The luggage carrier on the tractor's hood needs a side rail, left and right, 400 a year in all.

Zero is the rear foot's centre on the hood; x aft, z up. The hood's surface there faces 7.3 degrees aft of straight up, and an M6 screw comes through it from below. Ahead of the foot the hood rises to z = 19. Three 6 mm cross rods pass under the rail at x = -264, -164 and -74, with their tops at z = 40.3. In front the rail ends against the underside of a flat bracket. That underside rises aft at 53 degrees through (-367, -6), and is free for the rail from 16 to 46 mm up the slope from that point.

The carrier holds 10 kg; allow 150 N per rail over bumps. Luggage must not slide off aft. Hands and bags touch it, in all weathers.

One bent bar can be foot, rail and end stop together, with no joints along the way. I use 10 mm round S235, powder-coated. Even if it spanned the 340 mm between bracket and foot with 150 N in the middle, it would see 12.8 N m, or 130 N/mm².

The foot stands square to the hood, and its end is tapped M6, 19 mm deep, for the screw from below. From there the bar climbs 76 mm, turns back over a 12 mm radius and slopes down at 66 degrees to the level run. This horn stands about 44 mm above the rail and catches luggage that slides aft. It also leaves a round bend at the top instead of a cut end.

The level run passes over the three cross rods, 21 mm clear of the hood. In front a wider 36 mm bend takes it down to the bracket's 53 degree slope, where it lies against the bracket for up to 30 mm, enough for a weld on each side.

CAD program (CadQuery, mm):

```python
"""Rail. x aft, z up; the foot's centre, which is the brief's zero, lies here at x = 114, z = 302.7."""

import math
import cadquery as cq

sin = lambda a: math.sin(math.radians(a))
cos = lambda a: math.cos(math.radians(a))
tan = lambda a: math.tan(math.radians(a))
HOOD_NOSE = -349
HOOD_KNEE = 143
NOSE_SLOPE = 37
CROWN_X, CROWN_Z, CROWN_R = -190, 322, 2400
RAIL_D = 10
RAIL_Z = 348
RAIL_R = 12
RAIL_NOSE_R = 36
RAIL_FOOT_X, HORN_H, HORN_SLOPE = 114, 76, 66
POST_Z = 287
POST_H = 16
RAIL_TAP = 19
BRACKET_L = 52
BRACKET_END = 6


def polar(r, angle, centre=(0, 0)):
    return centre[0] + r * cos(angle), centre[1] + r * sin(angle)


def wire(points, radii):
    """The centre line of a bent rod or tube."""
    points = [cq.Vector(x, z) for x, z in points]
    line = cq.Workplane("XZ").moveTo(points[0].x, points[0].y)
    for before, corner, after, radius in zip(points, points[1:], points[2:], radii):
        back, ahead = (before - corner).normalized(), (after - corner).normalized()
        half = back.getAngle(ahead) / 2
        first = corner + back * (radius / math.tan(half))
        last = corner + ahead * (radius / math.tan(half))
        middle = corner + (back + ahead).normalized() * (radius / math.sin(half) - radius)
        line = line.lineTo(first.x, first.y).threePointArc((middle.x, middle.y), (last.x, last.y))
    return line.lineTo(points[-1].x, points[-1].y)


def on_crown(x, y=0):
    """A place on the hood's top, with z out of it."""
    angle = math.degrees(math.asin((x - CROWN_X) / CROWN_R))
    return cq.Plane(
        origin=(x, y, CROWN_Z - CROWN_R + CROWN_R * cos(angle)),
        xDir=(cos(angle), 0, -sin(angle)),
        normal=(sin(angle), 0, cos(angle)),
    )


def on_nose(z, y=0):
    """A place on the hood's sloping nose, with z out of it and x up the slope."""
    return cq.Plane(
        origin=(HOOD_NOSE + (z - HOOD_KNEE) * tan(NOSE_SLOPE), y, z),
        xDir=(sin(NOSE_SLOPE), 0, cos(NOSE_SLOPE)),
        normal=(-cos(NOSE_SLOPE), 0, sin(NOSE_SLOPE)),
    )


def xz(place, point=(0, 0, 0)):
    position = place.toWorldCoords(point)
    return position.x, position.z


def crossing(a, a_angle, b, b_angle):
    """Where the line through a meets the line through b; angles from +x."""
    along = ((b[0] - a[0]) * sin(b_angle) - (b[1] - a[1]) * cos(b_angle)) / sin(b_angle - a_angle)
    return polar(along, a_angle, a)


def rail_path():
    foot = on_crown(RAIL_FOOT_X)
    start, up = xz(foot), math.degrees(math.atan2(foot.zDir.z, foot.zDir.x))
    centre = xz(foot, (-RAIL_R, 0, HORN_H))
    apex = crossing(start, up, polar(RAIL_R, HORN_SLOPE + 90, centre), HORN_SLOPE)
    end = xz(on_nose(POST_Z), (BRACKET_L - BRACKET_END - 30, 0, POST_H - RAIL_D / 2))
    corners = [start, apex, crossing(apex, HORN_SLOPE, (0, RAIL_Z), 0), crossing(end, 90 - NOSE_SLOPE, (0, RAIL_Z), 0), end]
    return wire(corners, (RAIL_R, RAIL_R, RAIL_NOSE_R))


rail = cq.Workplane(on_crown(RAIL_FOOT_X)).circle(RAIL_D / 2).sweep(rail_path())
tap = cq.Workplane(on_crown(RAIL_FOOT_X)).circle(6 / 2).extrude(RAIL_TAP)

result = rail.cut(tap)
```
